Please design the output rod of a small linear actuator. Datum is the tool end.

A tool is clamped on that end by an M3 screw reaching 6.6 mm in. Some tools take air through the thread, so air must pass from end to end. The other end sits 8 mm deep in the slider, in a 6 mm seat with a shoulder; the seat's mouth is 50 mm from the tool end. An M3 set screw bears on the rod 54 mm from the tool end. In between, the rod runs through a 6.4 mm liner that it should not touch in normal work.

Whoever changes the tool must be able to hold the rod, so that the slider's guide takes no torque. Loads: 5 N along the axis acting 34 mm to the side, and knocks of 30 N sideways on the tool end. Dry indoor air; 300 a year.

Free-cutting 303 stainless is turned, milled and then ground centreless to 5.98 mm, so that it slips into the 6 mm seat. It needs no plating to wear off. Length is 50 + 8 = 58 mm.

Air needs a bore right through. A 2.5 mm drill, the M3 tapping size, would have to go 23 diameters deep. So the rod is drilled from both ends, and the rear 30 mm is opened to 3 mm. The M3 thread is 8 mm deep.

The 30 N knock bends the rod hardest at the seat's mouth: 30 x 50 N·mm over 19.7 mm³ is 76 MPa, low for this steel.

Two spanner flats, 5 mm across and 5 mm long, begin 10.5 mm from the tool end, behind the thread. A third flat, 4 mm long and centred at 54 mm, gives the set screw a square seat and keeps its burr off the ground surface. A 0.5 mm chamfer leads the rear end in.

The model, in FreeCAD:

```python
"""Rod."""

import FreeCAD as App
import Part
from FreeCAD import Vector

EDGE_BREAK = 0.2
TAP_DRILL = {1.6: 1.25, 2: 1.6, 3: 2.5, 5: 4.2}
ROD_D, ROD_PLAY, ROD_L, ROD_CHAMFER = 6, 0.02, 58, 0.5
ROD_THREAD = 8  # M3 female rod end
FLATS_AF, FLATS_FROM, FLATS_L = 5, 10.5, 5
LOCK_FLAT_L, ROD_BORE, ROD_BORE_L = 4, 3, 30
ROD_SEAT = 8
SET_SCREW_Y = ROD_SEAT / 2
Z = Vector(0, 0, 1)


def drill(shape, point, way, d, depth):
    return shape.cut(Part.makeCylinder(d / 2, depth, point, way))


def sink(shape, point, way, d):
    """A 90 degree countersink or lead-in, d across at the face."""
    return shape.cut(Part.makeCone(d / 2, 0.5, d / 2 - 0.5, point, way))


def tap_blind(shape, point, way, size, thread, drilled):
    shape = drill(shape, point, way, TAP_DRILL[size], drilled)
    return drill(shape, point, way, size, thread)


def slab(x, y, z):
    """A block between two limits on each axis."""
    corner = Vector(min(x), min(y), min(z))
    return Part.makeBox(abs(x[1] - x[0]), abs(y[1] - y[0]), abs(z[1] - z[0]), corner)


rod = Part.makeCylinder((ROD_D - ROD_PLAY) / 2, ROD_L)
rod = rod.makeChamfer(ROD_CHAMFER, [e for e in rod.Edges if e.CenterOfMass.z > ROD_L - 0.01])
rod = rod.makeChamfer(EDGE_BREAK, [e for e in rod.Edges if e.CenterOfMass.z < 0.01])
rod = tap_blind(rod, Vector(0, 0, 0), Z, 3, ROD_THREAD, ROD_L)
rod = drill(rod, Vector(0, 0, ROD_L), -Z, ROD_BORE, ROD_BORE_L)  # air passage
rod = sink(rod, Vector(0, 0, ROD_L), -Z, ROD_BORE + 0.3)
for side in (-1, 1):
    rod = rod.cut(slab((-ROD_D, ROD_D), (side * FLATS_AF / 2, side * ROD_D), (FLATS_FROM, FLATS_FROM + FLATS_L)))
lock = ROD_L - ROD_SEAT + SET_SCREW_Y
rod = rod.cut(slab((-ROD_D, ROD_D), (FLATS_AF / 2, ROD_D), (lock - LOCK_FLAT_L / 2, lock + LOCK_FLAT_L / 2)))

result = rod.removeSplitter()
Part.show(result)
```
